A patient's back cushion sits on a 25.4 mm square bar that a handwheel screw pushes in and out of this horizontal housing by 90 mm. With x forward from the tower's front, the bar's rear end moves between x = 364 and 454, a plain liner 31.4 mm square and 85 long guides it at the front mouth, the cushion's board comes back to x = 537 with the liner's 1.5 mm collar in front of the mouth, a plate with the screw's journal closes the rear, and an M5 screw from above at x = 480 stops the bar. The housing is welded on a post 38.1 mm long and 25.4 wide, centred at x = 512, and takes 400 N from a leaning patient, 63 mm below the bar's axis; 30 a year, indoors.

The liner sets the section. A 38.1 mm square tube with a 3 mm wall is 32.1 mm inside, which leaves 0.35 mm round the liner for an adhesive bed, so the raw bore needs no machining. S235 suits the weld to the post, and the tube is 6.35 mm wider than the post on each side, enough for a fillet.

It runs from x = 354 to 535, 181 mm. At the rear, 10 mm remain behind the retracted bar for the screw's collar. In front, the liner's collar still clears the cushion's board by 0.5 mm.

The load is small: 400 × 63 = 25 N m over about 4,570 mm³ is 5.5 MPa.

The stop screw is tapped straight into the top wall, where 3 mm give nearly four turns of M5.

The model, in CadQuery:

```python
"""Cushion barrel, drawn along the bar's axis: z here is the brief's x, from the tower's front, and y is up."""

import cadquery as cq


BACK_TUBE = (38.1, 38.1, 3)
BACK_BARREL_X = (354, 535)
QUILL_STOP_X = 480


def box_tube(section, z0, z1):
    """Hollow section (width, height, wall) along z."""
    w, h, wall = section
    plane = cq.Workplane("XY", origin=(0, 0, z0))
    bore = plane.rect(w - 2 * wall, h - 2 * wall).extrude(z1 - z0)
    return plane.rect(w, h).extrude(z1 - z0).edges("|Z").fillet(wall).cut(bore)


tube = box_tube(BACK_TUBE, *BACK_BARREL_X)
stop_hole = (
    cq.Workplane("XZ", origin=(0, BACK_TUBE[1] / 2, QUILL_STOP_X))
    .circle(5 / 2)
    .extrude(BACK_TUBE[2])
)

result = tube.cut(stop_hole)
```
